**Background:** Laboratory staff fill pipettes with an unpowered controller. One squeeze of the hand must store the vacuum that later draws up the liquid. We need 50,000 a year.

**Requirements**

- One squeeze drives out at least 40 mL of air with at most 45 N.
- It recovers by itself and can lift a water column of 350 mm.
- It seals on a spigot with a flat flange. Heights count from the flange's upper face. The spigot's collar is 33.2 mm across at 0 and 33.0 mm at 4 mm, and ends at 5 mm.
- A locking ring clamps it. The ring's lip has a 37.2 mm bore and lies from 2 to 4 mm. Below the lip the ring is 41.5 mm wide inside.
- It may be 70 mm across and reach 120 mm above the flange.
- It works from 0 to 35 °C and is wiped with 70% ethanol.

Lifting 350 mm of water takes 1000 × 9.81 × 0.35 = 3.4 kPa, and the only source is the wall springing back. I chose silicone of 65 Shore A with a 2.8 mm wall. I estimate a recovery against 5.6 to 7 kPa and a squeeze of up to 39 N, both to be tested. A thicker wall would pull harder, but only 6 N of hand force is left.

The body is about 55 mm across and holds about 120 mL, so 40 mL is a third of its volume. Twelve low ribs run along the outside.

The flange is 2.4 mm thick and is clamped into 2.0 mm under the ring's lip, a squeeze of 17%. The 32.8 mm mouth stretches slightly over the collar.

It is compression moulded round a mandrel and blown off with air. The mandrel is 48.8 mm across, so the mouth stretches by 48.8 / 32.8, about half, which silicone allows.

The part in CadQuery (millimetres):

```python
"""Bulb. Z counts from the tip of the controller's nose; the upper face of the spigot's flange is at Z = 137.5."""

import cadquery as cq

WALL = 2
RIBS = 12
RING_Z = 130
BULB_Z = 141.5
LENGTH = 230
BULB_LINE = [(20.2, BULB_Z), (23.8, 150), (26.3, 162), (27.2, 176), (26.1, 193), (22.9, 207), (17, 220), (9.8, 227.6), (0, LENGTH)]
NECK_L = 6
SPIGOT_Z = RING_Z + NECK_L
FLANGE_T = 1.5
BULB_WALL, BULB_MOUTH_R, BULB_NECK_R, BULB_FLANGE_R, BULB_FOOT = 2.8, 16.4, 18.2, 19.6, SPIGOT_Z + FLANGE_T
LIP_Z = BULB_Z - WALL
SQUEEZE = 0.4


def rib(path, radius):
    """A round grip rib with rounded ends."""
    start, along = path.positionAt(0), path.tangentAt(0)
    return (
        cq.Workplane(cq.Plane(origin=start, xDir=along.cross(cq.Vector(0, 1, 0)), normal=along))
        .circle(radius)
        .sweep(path)
        .faces("%PLANE")
        .edges()
        .fillet(0.9 * radius)
    )


def bulb_skin():
    return cq.Workplane("XZ").spline(BULB_LINE, tangents=[(0.5, 0.87), (-1, 0)], scale=False)


def under_skin(depth, start, end):
    """A line at that depth under the bulb's skin, between two fractions of its length."""
    skin, spots = bulb_skin().val(), [start + (end - start) * k / 12 for k in range(13)]
    points = [skin.positionAt(u) + cq.Vector(0, -depth, 0).cross(skin.tangentAt(u)) for u in spots]
    return cq.Workplane("XZ").spline([(p.x, p.z) for p in points])


def bulb_room():
    # The mouth stretches by half to leave the mandrel
    return (
        under_skin(BULB_WALL, 0.02, 1)
        .lineTo(0, BULB_FOOT)
        .lineTo(BULB_MOUTH_R, BULB_FOOT)
        .lineTo(BULB_MOUTH_R, BULB_Z + 1)
        .close()
        .revolve(360, (0, 0, 0), (0, 1, 0))
    )


# At 65 Shore A its wall recovers against an estimated 5.6 to 7 kPa
flange = LIP_Z + SQUEEZE  # flange and neck fill 82% of the room between ring and spigot
bulb = (
    bulb_skin()
    .lineTo(0, BULB_FOOT)
    .lineTo(BULB_FLANGE_R, BULB_FOOT)
    .lineTo(BULB_FLANGE_R, flange)
    .lineTo(BULB_NECK_R, flange)
    .lineTo(BULB_NECK_R, BULB_Z)
    .close()
    .revolve(360, (0, 0, 0), (0, 1, 0))
)
bead = rib(under_skin(1.75, 0.03, 0.83).val(), 2.3).val()
ribs = (
    cq.Workplane("XY")
    .polarArray(0, 180 / RIBS, 360, RIBS)
    .eachpoint(lambda loc: bead.moved(loc))
)

result = bulb.union(ribs).cut(bulb_room())
```
